- Job: carries a robot arm's base on its foot plate and holds the arm's supply connector.
- Datum: the plate's top face, z = 0, on the arm's vertical axis.
- Below: an 11 mm aluminium plate with a 158.5 mm hole. Bolt heads leave 230 mm diameter free on top.
- Above: the arm's flange, 170 mm across, seats at z = 33. It has a 90 mm recess, 5 mm deep, twelve M6 threads on a 110 mm circle (first at 15°) and a 6 mm dowel on that circle at 0°, 6 mm proud. Screw heads inside the recess reach 80.5 mm diameter and end level with the seat.
- On the axis, from below: a connector with an M25 × 1.5 thread, 8 mm long.
- Load: 380 N m tilting and 330 N m about the axis.
- Tools reach the joint only from underneath. Indoors; 40 a year.

The ring bridges 33 mm between plate and flange and must leave a driver room from below. I turn it from 6061, which welds to the aluminium plate. A 4 mm spigot of 158 mm centres it in the plate's hole.

The wall is 10 mm, 170 outside and 150 inside, so the M6 heads on the 110 mm circle are easily reached. They clamp through a 10 mm web. Tilting adds about 4 × 380 / (12 × 0.110) = 1,150 N to the worst screw, which is light for M6.

On top a pilot of 89.88 mm, 3 mm high, enters the recess. Its 82 mm opening clears the 80.5 mm circle of screw heads. The floor inside is 8 mm thick, the full length of the connector's thread. Welding would pull seat and pilot out of true, so both are left with stock and milled afterwards, together with the drilling.

CAD program (CadQuery, mm):

```python
"""Foot ring."""

import cadquery as cq

SHOULDER_H = 162  # shoulder axis over the pedestal
CLEAR = {2.5: 2.9, 3: 3.4, 4: 4.5, 5: 5.5, 6: 6.6, 8: 9, 10: 11, 16: 17.5}
REGISTER = 0.12  # H9/f8, for the pilots that are milled in the welded links and foot; no shaft is lined up by them
REAM_OVER = 0.03
LEAD_IN = 0.6
PILOT_DEPTH = 3
BASE_D = 170
BASE_FRONT = 103
BASE_SKIRT = 24
BASE_SEAT = BASE_FRONT - BASE_SKIRT  # the reducer's flange
FLANGE_FACE_Z = 39
FLANGE_RECESS_D = 90
FLANGE_PCD, FLANGE_COUNT, FLANGE_M = 110, 12, 6
PIN_D, PIN_PCD = 6, 110
FOOT_T = 11
FOOT_RING_H = SHOULDER_H - BASE_SEAT - FLANGE_FACE_Z - FOOT_T
FOOT_RING_BORE = 150
FOOT_RING_WEB = 10
FOOT_RING_OPENING = 82
FOOT_SPIGOT_D = 158
FOOT_SPIGOT_L = 4
FOOT_BEAD = 4  # the weld round the ring is drawn as a turned toe
BASE_SOCKET_M = 25
BASE_SOCKET_THREAD = 8
FOOT_PILOT_D = FLANGE_RECESS_D - REGISTER


def foot_ring_section():
    """The half section as (radius, z), with its chamfers."""
    top, web = FOOT_RING_H, FOOT_RING_H - FOOT_RING_WEB
    floor, crown = web + BASE_SOCKET_THREAD, top + PILOT_DEPTH
    bore, spigot, rim = FOOT_RING_BORE / 2, FOOT_SPIGOT_D / 2, BASE_D / 2
    pilot, opening, toe = FOOT_PILOT_D / 2, FOOT_RING_OPENING / 2, BASE_D / 2 + FOOT_BEAD
    return [
        (bore, -FOOT_SPIGOT_L + 0.5),
        (bore + 0.5, -FOOT_SPIGOT_L),
        (spigot - LEAD_IN, -FOOT_SPIGOT_L),
        (spigot, -FOOT_SPIGOT_L + LEAD_IN),
        (spigot, 0),
        (toe, 0),
        (toe, 0.5),
        (rim, FOOT_BEAD + 0.5),
        (rim, top - 0.5),
        (rim - 0.5, top),
        (pilot, top),
        (pilot, crown - LEAD_IN),
        (pilot - LEAD_IN, crown),
        (opening + 0.5, crown),
        (opening, crown - 0.5),
        (opening, floor),
        (0, floor),
        (0, web),
        (bore, web),
    ]


piece = (
    cq.Workplane("XZ")
    .polyline(foot_ring_section())
    .close()
    .revolve(360, (0, 0, 0), (0, 1, 0))
)

result = (
    piece.copyWorkplane(cq.Workplane("XY"))
    # screw holes
    .polarArray(FLANGE_PCD / 2, 15, 360, FLANGE_COUNT)
    .circle(CLEAR[FLANGE_M] / 2)
    .cutThruAll()
    # reamed pin hole
    .pushPoints([(PIN_PCD / 2, 0)])
    .circle((PIN_D + REAM_OVER) / 2)
    .cutThruAll()
    # threaded socket
    .pushPoints([(0, 0)])
    .circle(BASE_SOCKET_M / 2)
    .cutThruAll()
)
```
